In a small cam-driven press, this piece carries the front end of the camshaft and closes the front of the slides. Datum: y up from the machine's main axis, x from the centre line, z forward from the slide cheeks' front ends, mm.

The two cheeks span x 16 to 40 on each side, y 64 to 148. Each has M8 threads at x 28, y 112 and 138, and a 6 mm dowel at y 84. Nothing may reach below y 64, where the die runs through.

The camshaft's axis is at (0, 210). It runs in a 6004 bearing (20 x 42 x 12) with about 250 N on it; a cam hub bears on the inner ring at z 12. A flat drive bar, x ±20, slides up and down in front, its back at z 12.05, stroke 21. A return spring for its pawl needs a 5 mm post at (60, 160).

Oiled weekly. 60 a year.

The load is small, so the bearing's width sets the thickness. A plate of 12 mm takes the whole 6004, with the inner ring level with the front for the cam's hub. The front face is also the drive bar's slideway, so it stays flat.

The bearing still needs a shoulder. I leave a boss 52 mm across standing 3 mm out of the back, bored 36 mm, and the outer ring stops against it. Milling all of the plate 15 mm thick would push the slideway forward.

The outline starts at y 64, 80 mm wide like the cheeks, and rises to y 244, which leaves 13 mm over the bearing. One ear reaches x 70 for the spring post, pressed into a 5 mm hole.

Clearance holes take the M8 screws, and reamed 6.02 holes slip over the dowels. S235 mills easily from a block, boss first, and is blackened.

The part in CadQuery (millimetres):

```python
"""Cam bracket."""

import cadquery as cq

CLEAR = {3: 3.4, 4: 4.5, 5: 5.5, 6: 6.6, 8: 9, 10: 11, 12: 13.5}
DOWEL_FREE = 6.02
N7 = -0.02
CHEEK_Y = 64
CHEEK_IN = 16
CHEEK_OUT = 40
BRACKET_T = 12
CHEEK_X = (CHEEK_IN + CHEEK_OUT) / 2
GIB_SCREW_Y = (112, 138)
CHEEK_DOWEL_Y = (108, 84)
CAM_Y = 210
SPRING_ANCHOR = (60, 160)

x = CHEEK_OUT
bracket = (
    cq.Workplane("XY")
    .polyline([
        (-x, CHEEK_Y), (x, CHEEK_Y), (x, 140), (70, 150),
        (70, 170), (x, 190), (x, CAM_Y + 34), (-x, CAM_Y + 34),
    ])
    .close()
    .extrude(BRACKET_T)
)

# Roots of the spring lug, its tip, and the top corners
bracket = (
    bracket
    .edges("|Z").edges(cq.selectors.BoxSelector((x - 1, 139, -1), (x + 1, 191, BRACKET_T + 1))).fillet(8)
    .edges("|Z").edges(">X").fillet(6)
    .edges("|Z").edges(">Y").fillet(20)
)

bracket = (
    bracket
    .copyWorkplane(cq.Workplane("XY", origin=(0, CAM_Y, 0)))
    .circle(52 / 2).circle(36 / 2).extrude(-3)
)

bracket = (
    bracket
    .copyWorkplane(cq.Workplane("XY"))
    .pushPoints([(0, CAM_Y)])
    .circle((42 + N7) / 2).cutBlind(BRACKET_T)  # seat for a 6004
    .pushPoints([(side * CHEEK_X, y) for side in (-1, 1) for y in GIB_SCREW_Y])
    .circle(CLEAR[8] / 2).cutBlind(BRACKET_T)
    .pushPoints([(side * CHEEK_X, CHEEK_DOWEL_Y[1]) for side in (-1, 1)])
    .circle(DOWEL_FREE / 2).cutBlind(BRACKET_T)
    .pushPoints([SPRING_ANCHOR])
    .circle(5 / 2).cutBlind(BRACKET_T)
)

result = bracket
```
